On top of a stainless arch at a boat's stern sits a shelf for a camera turret and antennas. Datum: the turret's axis, x to port, y aft, mm.

- It rests on upright plates 6 thick: at x ±235 from y -133 to 231, and at x ±525 from y -133 to 70.
- Turret: four M6 at ±42 / ±42 and a cable through the middle; 5 kg, slamming at 3 g.
- M10 antenna studs: ±500 / -65, -500 / 50, ±347 / -55, ±274 / -95, ±280 / 45 and ±280 / 175.
- A radio hangs below from four M4 at x -190 and -110, y -10 and 110.
- The arch's front tube, 38 across, passes under the front edge with its axis at y -124; its top is 24 below the shelf's top.
- Salt spray; the camera's picture must not shake.
- 40 a year.

The shelf is welded to a stainless arch and gets no paint, so it is 316 sheet too, 3 mm thick and laser-cut with all its holes. It measures 1,070 x 384.

The turret stands in the middle of a 470 span, where flat sheet would tremble. An 18 mm lip folded down along the front makes the section about six times as stiff and still clears the arch's tube by 11. At 3 g the turret pushes with 147 N: 147 x 470/4 = 17 N m, or some 54 MPa at the lip's edge.

The outer plates end at y 70, so behind them the corners would hang free. They are cut off on a slant, from full width there to 640 at the back edge.

Antenna holes are 10.5, turret holes 6.6 and radio holes 4.5. The middle hole is 20, which takes a grommet round the cable.

The part in CadQuery (millimetres):

```python
"""Platform, in the boat's coordinates: the turret's axis is at x 0, y 6400, and the shelf's top at z 2023."""

import cadquery as cq

PLATFORM_Z, PLATFORM_T, PLATFORM_HALF, PLATFORM_Y, PLATFORM_LIP = 2023, 3, 535, (6256, 6640), 18
PLATFORM_TAPER, PLATFORM_TAIL = 6470, 320
WHIPS = [(-500, 6335), (500, 6335), (-500, 6450), (-347, 6345), (347, 6345), (-274, 6305), (274, 6305)]
STUBS = [(x, y) for y in (6445, 6575) for x in (-280, 280)]
TURRET_Y = 6400
RADIO_AT = (-150, 6450)
LOOM_D = 20
TURRET_BOLTS = [(x, y) for x in (-42, 42) for y in (-42, 42)]

RADIO_SCREWS = [(RADIO_AT[0] + x, RADIO_AT[1] + y) for x in (-40, 40) for y in (-60, 60)]

front, back = PLATFORM_Y
plate = (
    cq.Workplane("YZ")
    .moveTo(front, PLATFORM_Z - PLATFORM_LIP)
    .lineTo(front, PLATFORM_Z - 2 * PLATFORM_T)
    .tangentArcPoint((2 * PLATFORM_T, 2 * PLATFORM_T))
    .lineTo(back, PLATFORM_Z)
    .lineTo(back, PLATFORM_Z - PLATFORM_T)
    .lineTo(front + 2 * PLATFORM_T, PLATFORM_Z - PLATFORM_T)
    .tangentArcPoint((-PLATFORM_T, -PLATFORM_T))
    .lineTo(front + PLATFORM_T, PLATFORM_Z - PLATFORM_LIP)
    .close()
    .extrude(PLATFORM_HALF, both=True)
)

top = cq.Workplane("XY", origin=(0, 0, PLATFORM_Z))
corner = (
    top.polyline([(PLATFORM_HALF, PLATFORM_TAPER), (PLATFORM_HALF, back), (PLATFORM_TAIL, back)])
    .close()
    .extrude(-PLATFORM_T)
)
plate = plate.cut(corner).cut(corner.mirror("YZ"))

for places, d in ((WHIPS + STUBS, 10.5), ([(x, TURRET_Y + y) for x, y in TURRET_BOLTS], 6.6), ([(0, TURRET_Y)], LOOM_D), (RADIO_SCREWS, 4.5)):
    plate = plate.copyWorkplane(top).pushPoints(places).hole(d, PLATFORM_T)

result = plate
```
